- Turns a wind generator's flux into three-phase current for a 24 V battery, through a rectifier.
- Flux: twelve poles of 0.54 mWb at 600 rpm, in a rotor skewed by one slot. Wanted there: about 15 V and 12.4 A a phase.
- Core: 28 mm long, bore 84 mm, with 36 slots of 73 mm² whose mouths are 2.2 mm wide. Slot bottoms lie 59.3 mm from the axis. Each slot has a 0.2 mm liner standing out 2 mm at both ends, and a 0.8 mm wedge in its mouth.
- The rotor slides in through the bore from behind.
- In front, the housing's ribs reach out to 41.9 mm from the axis and its wall stands 21 mm from the core. Behind, about 17 mm is free.
- Braking shorts the phases, with 30 A steady.
- Air up to 60 °C. One per turbine, 20,000 turbines a year.

Twelve poles and 36 slots leave one slot per pole and phase. That allows the simplest layout: eighteen coils in a single layer, six to a phase, each spanning one pole and joined in star.

The voltage sets the turns. With 18 conductors in a slot a phase has 108 turns, and 4.44 × 60 Hz × 108 × 0.54 mWb, less 4% for the skew, is 15 V. Each conductor is four 0.75 mm enamelled wires in hand. They bend more easily than one 1.5 mm wire, and carry 12.4 A at 7 A/mm². At 30 A it is 17, whose heat is still to be tested.

Coils are wound on formers, drawn into the lined slots and varnished, which bonds them against vibration. Their heads cross in a ring that reaches 12 mm beyond each face of the core. The ring starts 43.9 mm from the axis, so it clears the rotor's way in and the housing's ribs.

The model, in CadQuery:

```python
"""Winding. Eighteen coils in one layer, six to a phase, joined in star and drawn as the room that they fill"""

import math
import cadquery as cq

STACK = 28
SLOTS = 36
TOOTH_W = 4.2
SLOT_START = 43
SLOT_END = 56.5
LINER_T = 0.2
LINER_CUFF = 2
WEDGE_T = 0.8
LINER_L = STACK + 2 * LINER_CUFF
SLOT_R = SLOT_END * math.sin(math.pi / SLOTS) - TOOTH_W / 2
OVERHANG, COIL_IN_R, COIL_OUT_R, COIL_D = 12, 43.9, 57.9, 7.6
COIL_R = (COIL_IN_R + COIL_OUT_R) / 2
POLES = 12


def polar(radius, angle):
    return radius * math.cos(math.radians(angle)), radius * math.sin(math.radians(angle))


def slot_outline(inset, start, z):
    """A round-bottomed slot between parallel teeth, along +x."""
    angle = math.pi / SLOTS
    half = (start * math.sin(angle) - TOOTH_W / 2 - inset) / math.cos(angle)
    radius = SLOT_R - inset
    x, y = SLOT_END - radius * math.sin(angle), radius * math.cos(angle)
    return (
        cq.Workplane("XY", origin=(0, 0, z))
        .moveTo(x, y)
        .lineTo(start, half)
        .lineTo(start, -half)
        .lineTo(x, -y)
        .threePointArc((SLOT_END + radius, 0), (x, y))
        .close()
    )


def stator_slots():
    return cq.Workplane("XY").polarArray(0, 0, 360, SLOTS)


def coil_bed():
    """The ring in which the coils' heads cross."""
    top = OVERHANG - COIL_D / 2
    return (
        cq.Workplane("XY", origin=(0, 0, LINER_CUFF))
        .circle(COIL_OUT_R)
        .circle(COIL_IN_R)
        .extrude(top - LINER_CUFF)
        .edges(">Z")
        .fillet(4)
    )


def coil_ends():
    """The overlapping heads of the coils, each spanning one pole. The stack's face is z = 0"""
    half_span, r = 180 / POLES + 3, COIL_D / 2
    arch = cq.Edge.makeThreePointArc(
        cq.Vector(*polar(COIL_OUT_R - r - 0.4, -half_span), LINER_CUFF + r),
        cq.Vector(COIL_R, 0, OVERHANG - r),
        cq.Vector(*polar(COIL_IN_R + r + 0.4, half_span), LINER_CUFF + r),
    )
    start = cq.Plane(origin=arch.startPoint(), normal=arch.tangentAt(0))
    head = cq.Workplane(start).circle(r).sweep(arch)
    heads = cq.Workplane("XY").polarArray(0, 180 / SLOTS, 360, SLOTS // 2).eachpoint(head.val())
    return coil_bed().union(heads)


ends = coil_ends().translate((0, 0, STACK))
bar = slot_outline(LINER_T, SLOT_START + WEDGE_T, -LINER_CUFF).extrude(LINER_L)
winding = (
    ends
    .union(ends.mirror("XY", (0, 0, STACK / 2)))
    .union(stator_slots().eachpoint(bar.val()))
)

result = winding
```
